Forty times a year we need the upper clamp that locks a 5 kg brake drive to a cross plate, yet lets it slide sideways after one pull on two hand levers. Take the plate's front face as datum. The drive's flat back lies against it, and the drive's flat top stands 5 mm above the plate's top edge. The plate is 15 mm thick, with a 7 mm, 45° bevel along its rear top edge. The levers' M6 studs screw into the drive's top 10.5 mm ahead of the datum, 60 mm apart. The drive's weight hangs about 75 mm ahead of the plate, and its push rod can press sideways with about 110 N.

The block has to pull the drive back against the plate, so its lip reaches over the plate and lies on the 45° bevel, overlapping it by 6 mm. It is milled from 6061 bar in two set-ups and anodised.

A block lying flat on the drive would take the levers' force there and leave the lip loose. I therefore relieve the underside by 0.5 mm and leave a heel 4 mm wide along the front edge. The block rocks on this heel, and with the studs 7.5 mm behind the heel's middle, about a quarter of their force reaches the lip.

The body is 100 mm long and 13 mm thick, with 6.6 mm holes for the studs. The lip is 76 mm long. It clears the plate's top edge by 0.5 mm, so only the bevel carries.

CAD program (FreeCAD, mm):

```python
"""Brake clamp block."""

import math

import FreeCAD as App
import Part
from FreeCAD import Vector

CLEARANCE = {3: 3.4, 4: 4.5, 5: 5.5, 6: 6.6}
PLATE_H = 130
PLATE_T = 15
DOVETAIL = 7  # 45 degree bevel on both rear long edges
AXIS_Y = -75
DRUM_R, DRUM_BACK = 70, -AXIS_Y
CLAMP_SCREW_X = 64.5  # lever studs above, hook screws below
LEVERS, BLOCK_L = (20, 80), 100
BLOCK_FRONT = -20
BLOCK_BACK = 2
BLOCK_T = 13
LIP_BACK, LIP_INSET, LIP_PLAY, LIP_GRIP, LIP_R = 19, 12, 0.5, 6, 3.2  # the lip lies on the plate's bevel
HEEL_W, HEEL_H = 4, 0.5  # the top block rocks on its heel, so the lever presses the lip down
PLATE_DROP, LIP_FRONT = DRUM_R - PLATE_H / 2, LIP_PLAY + LIP_R
LIP_ROOT, LIP_TIP = (PLATE_T - DOVETAIL - LIP_PLAY, LIP_PLAY - PLATE_DROP), (PLATE_T - DOVETAIL + LIP_GRIP, -PLATE_DROP - LIP_GRIP)


def section(points):
    """A closed outline through points."""
    return Part.Face(Part.makePolygon(points + points[:1]))


def dovetail_block(length, thickness):
    """A bar on the drum whose lip reaches over the plate's edge onto its bevel."""
    sole = [(BLOCK_FRONT + HEEL_W, 0), (BLOCK_FRONT + HEEL_W, HEEL_H), (LIP_FRONT, HEEL_H)]
    profile = [(BLOCK_FRONT, 0), *sole, (LIP_FRONT, LIP_ROOT[1]), LIP_ROOT, LIP_TIP,
               (LIP_BACK, LIP_TIP[1]), (LIP_BACK, thickness - LIP_BACK + BLOCK_BACK), (BLOCK_BACK, thickness), (BLOCK_FRONT, thickness)]
    bar = section([Vector(-length / 2, y, z) for y, z in profile]).extrude(Vector(length, 0, 0))

    z = -2 * BLOCK_T
    end, side = length / 2, length / 2 - LIP_INSET
    mid = LIP_R * (1 - math.sqrt(0.5))  # from the inner corner to the middle of its fillet
    right = Part.Arc(Vector(side + LIP_R, LIP_PLAY, z), Vector(side + mid, LIP_PLAY + mid, z), Vector(side, LIP_FRONT, z))
    left = Part.Arc(Vector(-side, LIP_FRONT, z), Vector(-side - mid, LIP_PLAY + mid, z), Vector(-side - LIP_R, LIP_PLAY, z))
    front = Part.makePolygon([Vector(-side - LIP_R, LIP_PLAY, z), Vector(-end, LIP_PLAY, z), Vector(-end, BLOCK_FRONT, z),
                              Vector(end, BLOCK_FRONT, z), Vector(end, LIP_PLAY, z), Vector(side + LIP_R, LIP_PLAY, z)])
    back = Part.makePolygon([Vector(side, LIP_FRONT, z), Vector(side, LIP_BACK, z),
                             Vector(-side, LIP_BACK, z), Vector(-side, LIP_FRONT, z)])
    plan = Part.Face(Part.Wire(front.Edges + [right.toShape()] + back.Edges + [left.toShape()]))
    return bar.common(plan.extrude(Vector(0, 0, 4 * BLOCK_T)))


def lever_holes():
    return [(z - BLOCK_L / 2, CLAMP_SCREW_X - DRUM_BACK) for z in LEVERS]


block = dovetail_block(BLOCK_L, BLOCK_T)
for x, y in lever_holes():
    block = block.cut(Part.makeCylinder(CLEARANCE[6] / 2, BLOCK_T, Vector(x, y, 0)))

result = block.removeSplitter()
Part.show(result)
```
